This is the fixed part of a drone's outrunner motor; from its mounting face it holds two 12 × 24 × 6 mm bearings at 9 to 15 mm and 31.5 to 37.5 mm, and a stator with a 32.06 mm bore, 20 mm high, from 18.5 mm up. It is held by four M4 screws from below at x ±18 and y ±26 mm, over a deck that ends at y ±31 mm, with air notches 16 mm wide, centred on x 0, from those edges in to y ±22 mm and air holes of 11 mm at x ±29.5 and y ±21 mm, while the spinning magnet ring, 89 mm across, begins at 17.6 mm and the shaft's 29 mm flange at 39.3 mm. The rotor pulls upward with up to 150 N through the lower bearing, at up to 4.8 N m, three phase wires of 4.5 mm leave toward -x, 7.2 mm apart and 8.8 mm up, rain and spray get in, and 1,800 are needed a year.

Both bearings and the stator must share one axis, so the base is turned from 6061-T6, with the winding pocket milled afterwards. The bearing seats are 23.985 mm for a press fit and are masked when the rest is anodised.

Each bearing goes in from its own end up to a shoulder, where the bore narrows to 21 mm. The lower bearing's shoulder lies above it, so the upward pull runs straight into metal and not into the press fit. The tower is 32 mm thick, which leaves 4 mm of wall round the upper bearing, and a 36 mm step at 18.5 mm seats the stator.

The floor is 6.5 mm thick and takes the M4 threads. Its air holes lie over the deck's notches and holes, so cooling air enters from below and water drains. The 2 mm rim ends at 17 mm, 0.6 mm short of the spinning ring, and a 20 mm notch lets the phase wires out.

CAD program (build123d, mm):

```python
"""Motor base. A bearing is pressed into each end of the tower, up to its shoulder."""

from collections import namedtuple
from build123d import *

LEAD = 0.5  # lead-in chamfers
PITCH = {2.5: 0.45, 3: 0.5, 4: 0.7, 5: 0.8, 6: 1.0}
MOTOR_SCREWS = [(x, y) for x in (-18, 18) for y in (-26, 26)]
BASE_D, BASE_H, BASE_FLOOR, BASE_RIM = 88, 17, 6.5, 2
TOWER_D, TOWER_FOOT_D, TOWER_H, TOWER_BORE, TOWER_MOUTH = 32, 36, 38.7, 21, 25
BEARING_OD = 24
BEARING_W = 6
BEARING_Z = (9, 31.5)
BEARING_SEAT = BEARING_OD - 0.015  # N7
SIDE_VENT_D, SIDE_VENT_Y, CORNER_VENT_D, PHASE_NOTCH_W = 16, 30, 11, 20  # cooling air comes in through the pod's deck and the base
CORNER_VENTS = [(x, y) for x in (-29.5, 29.5) for y in (-21, 21)]
STATOR_Z = 18.5
Bore = namedtuple("Bore", "at along d depth tap tap_depth ream sink", defaults=(0, 0, False, 0))
Z = Vector(0, 0, 1)


def rod(d, start, end, mode=Mode.ADD):
    start, end = Vector(start), Vector(end)
    add(Solid.make_cylinder(d / 2, (end - start).length, Plane(start, z_dir=end - start)), mode=mode)


def turned(profile, axis=Axis.Z, mode=Mode.ADD):
    """Revolves a profile of (radius, place along the axis)."""
    plane = Plane(axis.position, z_dir=axis.direction)
    section = Face(Wire.make_polygon([plane.from_local_coords((r, 0, z)) for r, z in profile]))
    revolve(section, axis, mode=mode)


def tapped(at, along, size, length, through=False):
    return Bore(at, along, size - PITCH[size], length + (0 if through else 3 * PITCH[size]), size, length)


def drill(*bores):
    for bore in bores:
        at, along = Vector(bore.at), Vector(bore.along)
        rod(bore.d, at - along, at + along * bore.depth, Mode.SUBTRACT)
        if bore.tap:
            rod(bore.tap, at - along, at + along * bore.tap_depth, Mode.SUBTRACT)
        if bore.sink:
            turned([(0, -1), (bore.sink / 2 + 1, -1), (0, bore.sink / 2)], Axis(at, along), Mode.SUBTRACT)


BASE_OUTSIDE = [(BASE_D / 2 - 1.5, 0), (BASE_D / 2, 1.5), (BASE_D / 2, BASE_H)]
BASE_TOWER = [(TOWER_D / 2 - LEAD, TOWER_H), (TOWER_D / 2, TOWER_H - LEAD), (TOWER_D / 2, STATOR_Z), (TOWER_FOOT_D / 2, STATOR_Z), (TOWER_FOOT_D / 2, BASE_H), (BASE_D / 2, BASE_H)]
BASE_LOWER_SEAT = [(TOWER_MOUTH / 2, 0), (TOWER_MOUTH / 2, BEARING_Z[0] - 1), (BEARING_SEAT / 2, BEARING_Z[0]), (BEARING_SEAT / 2, BEARING_Z[0] + BEARING_W), (TOWER_BORE / 2, BEARING_Z[0] + BEARING_W)]
BASE_UPPER_SEAT = [(BEARING_SEAT / 2 + LEAD, TOWER_H), (BEARING_SEAT / 2, TOWER_H - LEAD), (BEARING_SEAT / 2, BEARING_Z[1]), (TOWER_BORE / 2, BEARING_Z[1])]
BASE_THREADS = [tapped((x, y, BASE_FLOOR), -Z, 4, BASE_FLOOR, through=True) for x, y in MOTOR_SCREWS]
BASE_VENTS = [(SIDE_VENT_D, [(0, -SIDE_VENT_Y), (0, SIDE_VENT_Y)]), (CORNER_VENT_D, CORNER_VENTS)]

with BuildPart() as base:
    turned([*BASE_OUTSIDE, *BASE_TOWER[-2::-1], *BASE_UPPER_SEAT, *BASE_LOWER_SEAT[::-1]])
    with BuildSketch(Plane.XY.offset(BASE_FLOOR)):
        Circle(BASE_D / 2 - BASE_RIM)
        with Locations((-BASE_D / 2, 0)):
            Rectangle(10, PHASE_NOTCH_W)
        Circle(TOWER_FOOT_D / 2, mode=Mode.SUBTRACT)
    extrude(amount=BASE_H - BASE_FLOOR, mode=Mode.SUBTRACT)
    drill(*BASE_THREADS, *[Bore((x, y, 0), Z, d, BASE_FLOOR) for d, places in BASE_VENTS for x, y in places])

result = base.part
```
